This part turns one link of a robot arm from the motor in the link before it. All heights are from the seam between the links, z = 0, positive towards the driven link.

- Motor horn: face at z = −13, four M2.5 on a 14 circle at 45°, centre recess Ø5.4 × 1.
- Two bearings 30 × 37 × 4, lower faces at −8.1 and −3.8; inner rings are Ø32.4 outside. A nut M30 × 0.5, 2.8 high, clamps them from above.
- Driven link: seat at z = 3.2, spigot Ø19.3 × 1.6, holes for M2.5 on a 24.5 circle at 25, 155, 205 and 335°, peg Ø3.3 × 2 at 180°.
- A flat lead, 1 × 3.4, winds three turns on edge above a deck at z = −13.2, in a bore of Ø35, then passes up into the driven link at 90°. Its plug is 12 × 2; a soft wedge, 13.6 × 4.4, clamps it.

Torque reaches 1.9 N·m, tilt 2.8 N·m. Quantity: 6,000 a year.

Bearing seat, thread and horn spigot must run true to each other, so this is a turned part, in 6061-T6. A plastic thread would lose the bearings' preload.

From the horn up it is a drum of 18.4 mm for the lead, a flange of 34.2 mm, a shoulder, the 30 mm seat and the M30 × 0.5 thread. The flange keeps the spiral in a 4.1 mm high room and clears the bore by 0.4 mm. The shoulder is 32 mm across, so it touches only the inner ring.

A 19.5 mm cup leaves 7.5 mm of metal under the horn screws' heads and also centres the driven link. At 1.9 N·m each horn screw's share is 1.9/(4 × 0.007) = 68 N.

The lead leaves through a 13.2 × 4 mm slot against the drum, which passes the plug and squeezes the wedge. Its corners leave only 0.5 mm under the thread's relief, so the slot can't grow.

The model, in FreeCAD:

```python
"""Arm coupling."""

import math

import FreeCAD as App
import Part
from FreeCAD import Vector

BEARING_B = 4
BEAD = 2
DIAGONALS = (45, 135, 225, 315)
BORE, OD, RACES = 30, 37, (-8.1, -3.8)
HORN_Z, HORN_PCD, HUB, DRUM, GRIP, CUP = -13, 14, 5.4, 18.4, 7.5, 19.5
PCD, THREAD, PITCH, ANGLES, PEG, PEG_D, TOP = 24.5, 2.5, 0.45, (25, 155, 205, 335), 180, 3.5, 3.2
NUT_RELIEF, NUT_UNDER = (0.8, 0.35), 0.3  # relief: width and depth; it starts so far under the upper bearing's face
LAND = (1, 0.2)  # of a shoulder or nut, so that it touches only an inner ring: width and height
SPOOL_FLANGE, SPOOL_GAP = 0.8, 0.4  # the flange over the lead's spiral, and the gap to the bore, which is od - BEAD
SPIGOT_HEIGHT, SPIGOT_PLAY = 0.8, 0.05  # centres a coupling in its horn
TAP_DEPTH, DRILL_DEPTH, PEG_H, HORN_PLAY = 4.6, 5.6, 2, 0.2  # HORN_PLAY: round the horn's screws
SLOT = (13.2, 4)


def polar(d, angles):
    return [(d / 2 * math.cos(math.radians(a)), d / 2 * math.sin(math.radians(a))) for a in angles]


def holes(spots, d, start, end):
    return [Part.makeCylinder(d / 2, abs(end - start), Vector(x, y, min(start, end))) for x, y in spots]


def turned(points):
    """A profile of (radius, z), revolved about z."""
    outline = [Vector(r, 0, z) for r, z in points]
    face = Part.Face(Part.makePolygon(outline + outline[:1]))
    return face.revolve(Vector(0, 0, 0), Vector(0, 0, 1), 360)


def slot(at, start, end):
    x, y = at
    z = min(start, end)
    r = SLOT[1] / 2
    half = SLOT[0] / 2 - r
    outline = Part.Wire([
        Part.LineSegment(Vector(x - half, y - r, z), Vector(x + half, y - r, z)).toShape(),
        Part.Arc(Vector(x + half, y - r, z), Vector(x + half + r, y, z), Vector(x + half, y + r, z)).toShape(),
        Part.LineSegment(Vector(x + half, y + r, z), Vector(x - half, y + r, z)).toShape(),
        Part.Arc(Vector(x - half, y + r, z), Vector(x - half - r, y, z), Vector(x - half, y - r, z)).toShape(),
    ])
    return Part.Face(outline).extrude(Vector(0, 0, abs(end - start)))


def spool_top():
    """The underside of the flange."""
    return RACES[0] - LAND[1] - SPOOL_FLANGE


def nut_z():
    return RACES[1] + BEARING_B


def slot_y():
    """The lead's slot lies against the drum."""
    return (DRUM + SLOT[1]) / 2


def coupling_profile():
    """Outside, as (radius, z) from the driven link's seat down: the nut's thread, its relief, the bearings' seat (g6, so that the nut can move an inner ring),
    shoulder, flange, drum and spigot."""
    thread, seat, land, under = BORE / 2, BORE / 2 - 0.005, BORE / 2 + LAND[0], spool_top()
    root, relief, shoulder = thread - NUT_RELIEF[1], nut_z() - NUT_UNDER, RACES[0]
    rim, spigot, tip = (OD - BEAD) / 2 - SPOOL_GAP, (HUB - SPIGOT_PLAY) / 2, HORN_Z - SPIGOT_HEIGHT
    flange = [(land, shoulder - LAND[1]), (rim, shoulder - LAND[1]), (rim, under)]
    return [(root, TOP), (thread, TOP - NUT_RELIEF[1]), (thread, relief + NUT_RELIEF[0]), (root, relief + NUT_RELIEF[0]), (root, relief), (seat, relief),
            (seat, shoulder), (land, shoulder), *flange, (DRUM / 2, under), (DRUM / 2, HORN_Z), (spigot, HORN_Z), (spigot, tip + 0.2), (spigot - 0.2, tip)]


bore, floor, profile = CUP / 2, HORN_Z + GRIP, coupling_profile()
part = turned([(0, floor), (bore, floor), (bore, TOP - 0.3), (bore + 0.3, TOP), *profile, (0, profile[-1][1])])
part = part.cut(slot((0, slot_y()), TOP, spool_top()))
part = part.cut(Part.makeBox(SLOT[0], slot_y(), TOP - floor, Vector(-SLOT[0] / 2, 0, floor)))  # opens the slot to the cup
part = part.cut(holes(polar(HORN_PCD, DIAGONALS), THREAD + HORN_PLAY, HORN_Z, floor))
part = part.cut(holes(polar(PCD, ANGLES), THREAD, TOP, TOP - TAP_DEPTH))
part = part.cut(holes(polar(PCD, ANGLES), THREAD - PITCH, TOP, TOP - DRILL_DEPTH))
part = part.cut(holes(polar(PCD, [PEG]), PEG_D, TOP, TOP - PEG_H - 1))

result = part.removeSplitter()
Part.show(result)
```
